80,000 a year of a simple pivot for a walking toy's undriven cranks. It turns with the crank, at 100 rpm, in a plastic bush.

Starting from the ledge inside the crank on which it stops:
- 0 to 5 mm: crank, 0.1 mm tight on a 2 mm shaft over the first 1.5 mm
- 5.25 to 7.75 mm: plywood with a 3 mm hole, not to be touched
- 7.75 to 15.25 mm: bush, bore 2.2 mm
- 15.5 to 19 mm: retaining collar, bore 1.9 mm
- 26.5 mm: the toy's centre plane, where the opposite shaft begins its own space

The leg loads it 7.5 mm outside the ledge, with up to 32 N if a child leans on the toy. Pupils fit it by hand and shouldn't have to think about which way round it goes.

Plain wire is enough: the crank's ledge locates one end, and the collar is pushed on by hand against a slip of card laid on the bush, which is then pulled out to leave end play. With no step or flat, both ends are alike and it can't be fitted the wrong way round.

The diameter is 2 mm, to suit the bores. Bending is worst at the mouth of the bush, about 15.5 mm from the leg: 32 × 15.5 / 0.785 = 632 MPa. Soft wire would bend for good, so I use drawn C45, nickel-plated for the bush to run on. Even that is near its yield and has to be tested.

It is 26 mm long, which leaves 0.5 mm to the centre plane, so two opposite shafts stay 1 mm apart. The header crops the wire, then squares the ends and gives them 0.3 mm chamfers, which lead into the tight bores.

CAD program (CadQuery, mm):

```python
"""Idler shaft. Plain wire, alike at both ends."""

import cadquery as cq

SHAFT_D = 2
LEAD_IN = 0.3
IDLER_L = 26

result = (
    cq.Workplane("XY")
    .circle(SHAFT_D / 2)
    .extrude(IDLER_L)
    .faces("<Z or >Z")
    .edges()
    .chamfer(LEAD_IN)
)
```
